The wheel of a small centrifugal spray pump has to deliver 10 L/min at about 2 bar, turning at 10,000 rpm with 0.12 N m. Measured along its axis from the tank wall, the chamber's floor is at z = 5 mm, with a 16 mm inlet at its centre, and the chamber is 50 mm across. A fixed rim of 46 mm bore begins at z = 19.5, under a ceiling at z = 22, which has a 26.4 mm opening in the middle for the magnet. The wheel also carries its drive magnet, a ring of 24 mm outside, 12 mm bore and 14 mm length, which lies from z = 25 to 39. It runs on a pressed-in carbon bush, 7 mm outside, from z = 11 to 39. The bush's 10 mm flange, from z = 9 to 11, lies under the hub and takes the thrust. The liquid is pesticide or fertiliser, sometimes gritty. Two pumps a machine make 60,000 a year.

At 10,000 rpm a vane tip at 21.4 mm runs at 22.4 m/s, and half ρu² is 2.5 bar. That sets the diameter. PBT-GF30 keeps its size in water, and one moulding combines wheel and magnet hub.

Six swept vanes hang under a disc 44 mm across and 2 mm thick. They end at z = 6, 1 mm above the chamber's floor, and start 7 mm from the axis, clear of the hub, so the liquid can spread from the inlet. Leaving the underside open lets the mould part simply at the disc.

Pressure behind the disc would push the wheel toward the inlet. Six radial ribs on the disc's back relieve it, 2 mm thick and 2.5 mm high, from the hub to a 21 mm radius. They clear the ceiling by 1 mm and turn the liquid there at about 0.85 of the wheel's speed instead of half, so its pressure falls nearly three times as much toward the hub. Holes through the disc would hardly help: six of 2.5 mm open 29 mm², while the gap between the disc's edge and the fixed rim lets liquid in through about 200 mm², so they would take off only about 2% of the pressure.

Above the disc, the hub has a shoulder at z = 25 for the magnet, which is bonded on. The bore is moulded small and reamed to 6.95 mm, so the bush presses in true. Flow, pressure and the torque, which the ribs raise, are still to be tested.

CAD program (CadQuery, mm):

```python
"""Impeller. Six swept vanes under a disc, on a hub that carries the inner magnet and a carbon bush. Ribs on the disc's back relieve its thrust."""

import cadquery as cq

MOULD_DRAFT = 1
THRUST_Z = 9
PUMP_BUSH_D = 7
BACK_RIB_T = 2
BACK_RIB_H = 2.5  # 1 mm below the chamber's ceiling
BACK_RIB_R = 21
INNER_MAGNET = (24, 12, 14, 25)  # outside, bore, length, z

IMPELLER_FOOT, IMPELLER_TOP = THRUST_Z + 2, sum(INNER_MAGNET[2:])


def impeller_moulding():
    _, bore, _, z = INNER_MAGNET
    impeller = (
        cq.Workplane("XZ")
        .polyline([(3.3, IMPELLER_FOOT), (5.4, IMPELLER_FOOT), (5.8, 16.5), (22, 16.5), (22, 18.5), (7, 18.5), (6.8, z), (bore / 2, z), (bore / 2 - 0.13, IMPELLER_TOP), (3, IMPELLER_TOP)])
        .close()
        .revolve(360, (0, 0, 0), (0, 1, 0))
    )
    vane = (
        cq.Workplane("XY", origin=(0, 0, 16.5))
        .polyline([(7, 0), (20.5, -6), (21, -4.2), (7.5, 1.9)])
        .close()
        .extrude(-10.5, taper=MOULD_DRAFT)
    )
    rib = (
        cq.Workplane("XY", origin=(0, 0, 18.5))
        .moveTo((6 + BACK_RIB_R) / 2, 0)
        .rect(BACK_RIB_R - 6, BACK_RIB_T)
        .extrude(BACK_RIB_H, taper=MOULD_DRAFT)
    )
    for angle in range(0, 360, 60):
        impeller = impeller.union(vane.rotate((0, 0, 0), (0, 0, 1), angle))
        impeller = impeller.union(rib.rotate((0, 0, 0), (0, 0, 1), angle))
    return impeller


result = impeller_moulding().faces(">Z").workplane(origin=(0, 0, IMPELLER_TOP)).hole(PUMP_BUSH_D - 0.05)
```
